- Hangs a swivelling nozzle fork under a drone's motor pod. Datum: the pod's flat underside, on the rotor's axis.
- The pod's face is 24 mm wide across the arm, with M3 threads 18 mm to each side along the arm.
- Four screws that hold the motor sit in 8 mm bores 24 mm along and 24.5 mm across; a key must still reach them.
- The fork turns on the stem's foot, 131 mm down. Its cup is 20.2 mm across at the bottom, widens upward and covers the last 25 mm.
- The pivot is an M5 cap screw, head 8.5 × 5 mm, with its nut under the fork.
- Worst load: a stalk pulls with 30 N, sideways, 95 mm below the foot.
- Sprayed with pesticide and fertiliser. 1,200 a year.

The pull of 30 N acts 226 mm below the pod and bends the top with 6.8 N m. A tube suits a load from any side, and one that tapers can be moulded with a plain core. It is 25 mm across at the top and 20 at the foot, with 2.5 mm walls. Stress under the flange is about 7.5 MPa.

The flange itself is worse off. Tipping over the edge of a 24 mm face, it pulls each M3 screw with 283 N. Only 5.5 mm lies between the screw and the tube, so the pull of a 5.5 mm head spreads over some 16.5 mm of the flange's width, and 3 mm of flange bends at 63 MPa. Glass-filled nylon stands the chemicals, and when moist it breaks at about 100 MPa, so it bears that where the corner is rounded.

A sharp corner between tube and flange would about double the stress there, to some 126 MPa, which is too much. So this corner has a 2 mm radius. It holds the rise to about a fifth, which makes 76 MPa, and still clears the M3 screws' heads by 0.8 mm.

The flange is 46 × 30 mm, which carries the whole radius, some 29 mm across, and leaves the motor's screws open to a key.

The tube is open at the top and has a 3 mm floor with a 5.5 mm hole. The pivot screw drops in from above before the stem is fitted, and its head rests on that floor.

The model, in CadQuery:

```python
"""Hanger stem."""

import cadquery as cq

SIDES = (1, -1)
CLEAR = {3: 3.4, 4: 4.5, 5: 5.5, 10: 10.5}
STEM_L, STEM_D, STEM_FLANGE, STEM_SCREW, HANGER_WALL = 131, (25, 20), (46, 30, 3), 18, 2.5
STEM_BLEND = 2  # radius between tube and flange, where the flange is stretched most


def turned(profile):
    """Revolves (radius, place along the axis) about Z."""
    return cq.Workplane("XZ").polyline(profile).close().revolve(360, (0, 0, 0), (0, 1, 0))


def make_hanger_stem():
    top, foot = STEM_D[0] / 2, STEM_D[1] / 2
    flange = (
        cq.Workplane("XY")
        .box(*STEM_FLANGE, centered=(True, True, False))
        .translate((0, 0, -STEM_FLANGE[2]))
        .edges("|Z")
        .fillet(8)
    )
    tube = (
        turned([(0, -STEM_FLANGE[2]), (top, -STEM_FLANGE[2]), (foot, -STEM_L), (0, -STEM_L)])
        .faces("<Z")
        .edges()
        .fillet(1)
    )
    bore = (
        turned([(0, 0), (top - HANGER_WALL, 0), (foot - HANGER_WALL, 3 - STEM_L), (0, 3 - STEM_L)])
        .faces("<Z")
        .edges()
        .fillet(1)
    )
    return (
        flange.union(tube)
        .edges(cq.selectors.RadiusNthSelector(-1))
        .fillet(STEM_BLEND)
        .cut(bore)
        .faces(">Z")
        .workplane(origin=(0, 0, 0))
        .hole(CLEAR[5])
        .pushPoints([(end * STEM_SCREW, 0) for end in SIDES])
        .hole(CLEAR[3])
    )


result = make_hanger_stem()
```
